This plate carries the operator's controls on top of a mobile robot. It closes an opening of 152 × 76 in the 5 mm top plate, which has M3 threads at x ±82, y ±37 from the opening's centre.

It must hold a display, with glass 72 × 55 that stands up 3 mm and a body of 80 × 65 behind; three push buttons and a key switch, each for a 16 mm panel hole with a 20 mm collar; and an emergency stop for the same hole with a 27 mm head. Their nuts are 19 across flats and must pass through the opening. A palm may hit the stop with 200 N. Aerials stand 64 mm behind the centre and 111 mm to each side. Indoors; 600 a year.

I make it from 3 mm 5052 aluminium, so that the display's glass ends flush with the top. It measures 176 × 86 and laps the opening by 12 mm at the ends and 5 mm along the sides.

The display sits near the middle, shifted 7 mm to the robot's right, in a window with 0.3 mm of play all round. Key, off and on stand in a column at its right, 25 mm apart, which leaves 3 mm between the nuts' corners. The stop shares the left side with only the release button, 37 mm away.

At the stop, 30 mm of plate remains beside the hole: 200 N gives 200 × 24 × 52 / 76 × 6 / (30 × 9) = 73 MPa, well under yield.

It is laser-cut and powder-coated. Four M3 screws are countersunk, and the upper rim, which hands brush past, is bevelled by 1.5 mm on the mill.

The part in OpenSCAD (millimetres):

```openscad
// Panel plate.

$fn = 96;

PANEL_W = 176;
PANEL_D = 86;
PANEL_T = 3;
PANEL_R = 7;
PANEL_BEVEL = 1.5;
PANEL_HOLES = [164, 74];
SCREEN = [72, 55];
SCREEN_X = -7;
KEY_AT = [-63, 25];
OFF_AT = [-63, 0];
ON_AT = [-63, -25];
RELEASE_AT = [53, 23];
PANEL_STOP_AT = [55, -14];
THREAD = 3;
CLEAR = 3.4;
SUNK = 2.24;  // a countersunk head's diameter over its thread's
SIDES = [1, -1];
eps = 0.01;

module grid(dx, dy) {
    for (i = SIDES, j = SIDES)
        translate([i * dx / 2, j * dy / 2, 0])
            children();
}

module rounded_rectangle(w, d, r) {
    offset(r = r)
        square([w - 2 * r, d - 2 * r], center = true);
}

// Rounded plate, bevelled around its top edge
module panel_blank() {
    hull()
        grid(PANEL_W - 2 * PANEL_R, PANEL_D - 2 * PANEL_R) {
            cylinder(r = PANEL_R, h = PANEL_T - PANEL_BEVEL);
            translate([0, 0, PANEL_T - PANEL_BEVEL])
                cylinder(r1 = PANEL_R, r2 = PANEL_R - PANEL_BEVEL, h = PANEL_BEVEL);
        }
}

module panel_openings() {
    translate([SCREEN_X, 0])
        rounded_rectangle(SCREEN[0] + 0.6, SCREEN[1] + 0.6, 1.5);
    for (at = [KEY_AT, OFF_AT, ON_AT, RELEASE_AT, PANEL_STOP_AT])
        translate(at)
            circle(d = 16.2);  // IEC 60947 16 mm buttons
}

// Through hole with a 90 degree countersink in the top face
module countersunk_hole() {
    head_r = SUNK * THREAD / 2;
    sink = head_r - CLEAR / 2;
    translate([0, 0, -eps])
        cylinder(d = CLEAR, h = PANEL_T + 2 * eps);
    translate([0, 0, PANEL_T - sink])
        cylinder(r1 = CLEAR / 2, r2 = head_r + eps, h = sink + eps);
}

difference() {
    panel_blank();
    translate([0, 0, -eps])
        linear_extrude(PANEL_T + 2 * eps)
            panel_openings();
    grid(PANEL_HOLES[0], PANEL_HOLES[1])
        countersunk_hole();
}
```
